A toy robot hears its infrared handset through a round window in the middle of its chest. Design that window. Distances count forward from the seat on the inside of the chest wall.

- The chest has a hole 12.2 mm across in front of the seat, and a recess 14.3 mm across behind it. Its show face lies about 4 mm ahead.
- An opaque tube presses from behind. Its rim is 10.9 mm inside and 13.5 mm outside, and stops 1 mm behind the seat.
- The receiver's board lies 9.8 mm behind the seat. The view to it must stay open.
- Pass 940 nm light, but hide the electronics from the eye.
- A child must not be able to pull the window out from the front.
- Indoor use; 100,000 a year.

The window must pass infrared, look dark and stay put without glue. I mould it in smoked polycarbonate, which is tough enough for a thin lens that fingers will poke.

It is a cup, open to the rear. The barrel is 12 mm across, which leaves 0.1 mm a side in the chest's hole, and 5 mm long, so it stands about 1 mm proud. A flange 14 mm across and 1 mm thick fills the space between seat and tube. It can't pass the 12.2 mm hole, so pulling from the front only seats it harder.

A solid plug would sink as it cools and would absorb more light. Coring it from behind leaves walls of 1.2 mm and a lens 1.4 mm thick in the middle and 1.2 mm at its edge. The lens is level with the rim in the middle and falls to 0.4 mm behind it at the edge, so the rim reads as a bezel. Everything is round, and all but the flange's 1 mm edge is drafted, so the tool opens straight along the axis and parts at the flange.

CAD program (build123d, mm):

```python
"""Receiver window."""

import cmath
import math
from build123d import *

UP = (0, 0, 1)
WINDOWS = [(-14.5, 10.3), (0, 12), (14.5, 10.3)]
WINDOW_L = 5
WINDOW_RIM = 1


def spot(side, u, v, h=0):
    """The point at u, v across the direction side, and h along it."""
    x, y, z = side
    return Vector(h * x, u, v) if x else Vector(u, h * y, v) if y else Vector(u, v, h * z)


def outline(corners, place, inset=0):
    """Edges through corners (u, v) or (u, v, radius), moved inward by inset; place(u, v) sets them in space."""
    points = [complex(*c[:2]) for c in corners]
    ways = [(b - a) / abs(b - a) for a, b in zip(points, points[1:] + points[:1])]
    turns = [cmath.phase(way / ways[k - 1]) for k, way in enumerate(ways)]
    sense = math.copysign(1, sum(turns))
    inward = [1j * way * cmath.rect(1, -turn / 2) for way, turn in zip(ways, turns)]
    points = [p + sense * n * inset / math.cos(turn / 2) for p, n, turn in zip(points, inward, turns)]
    reaches = [max(c[2] - inset * math.copysign(1, sense * turn), 0.2) * abs(math.tan(turn / 2)) if any(c[2:]) else 0 for c, turn in zip(corners, turns)]
    room = [0.97 * abs(p - points[k - 1]) / max(reaches[k] + reaches[k - 1], 1e-9) for k, p in enumerate(points)]  # two radii share an edge
    bends = []
    for k, p in enumerate(points):
        reach = reaches[k] * min(1, room[k], room[(k + 1) % len(points)])
        bends.append([place(q.real, q.imag) for q in (p - ways[k - 1] * reach, p + inward[k] * reach * math.tan(turns[k] / 4), p + ways[k] * reach)])
    edges = []
    for reach, bend, following in zip(reaches, bends, bends[1:] + bends[:1]):
        if reach:
            edges.append(Edge.make_three_point_arc(*bend))
        edges.append(Edge.make_line(bend[2], following[0]))
    return edges


def turned(side, at, profile, inset=0):
    """The profile (radius, height) revolved about the axis along side through at."""
    section = Face(Wire(outline(profile, lambda r, h: spot(side, at[0] + r, at[1], h), inset)))
    return Solid.revolve(section, 360, Axis(spot(side, *at), side))


d = WINDOWS[1][1]

r = d / 2
with BuildPart() as cup:
    add(turned(UP, (0, 0), [(0, WINDOW_L - 1.4), (r - 1.3, WINDOW_L - 1.6), (r - 1.2, -WINDOW_RIM), (r + 1, -WINDOW_RIM), (r + 1, 0), (r, 0),
                            (r - 0.05, WINDOW_L, 0.5), (r - 1.4, WINDOW_L), (r - 1.8, WINDOW_L - 0.4), (0, WINDOW_L)]))

result = cup.part
```
